- Carries two rubber bumpers under the head end of a weight bench's backrest. In the decline position they come down on a flat steel seat, 164 mm wide, and hold the backrest up.
- It is welded between two rails whose inner faces are 120 mm apart, and lies level when the bumpers touch.
- Bumpers: bought, 50 mm across, 40 mm high, each with one M10 stud 28 mm long. They must touch neither the rails nor each other.
- Load: 1.25 kN upward through each bumper.
- Worn bumpers are replaced from below, with no access to a nut above.
- 2,000 a year.

With no way to hold a nut, the studs screw straight into the bar. It is a 120 x 50 x 5 mm flat in S235, laser cut, then drilled and tapped M10 twice. Five millimetres is only about three turns of thread, but the load pushes the bumper against the plate, so the thread merely keeps it from falling off.

The holes sit 32 mm each side of the middle. That leaves 3 mm between bumper and rail and 14 mm between the bumpers, and keeps each load close to a weld.

With welded ends the bar bends at about 130 MPa beside the rails. Even if the welds gave like hinges, the section through a hole would see 1.25 kN × 28 mm = 35 Nm, or 210 MPa, still under the 235 MPa yield. The 50 mm depth backs the bumper's full width.

CAD program (OpenSCAD, mm):

```openscad
// Bumper bar.

$fn = 96;

PLATE = 5;
RAIL = [50, 20];
RAIL_X = 70;
BUMPER_D = 50;
BUMPER_STUD = [10, 28];
BUMPER_X = 32;

CORNER_R = 1;
eps = 0.01;

module plate_profile() {
    offset(r = CORNER_R)
        offset(delta = -CORNER_R)
            square([2 * RAIL_X - RAIL[1], BUMPER_D], center = true);
}

difference() {
    linear_extrude(height = PLATE)
        plate_profile();

    for (x = [BUMPER_X, -BUMPER_X])
        translate([x, 0, -eps])
            cylinder(d = BUMPER_STUD[0], h = PLATE + 2 * eps);
}
```
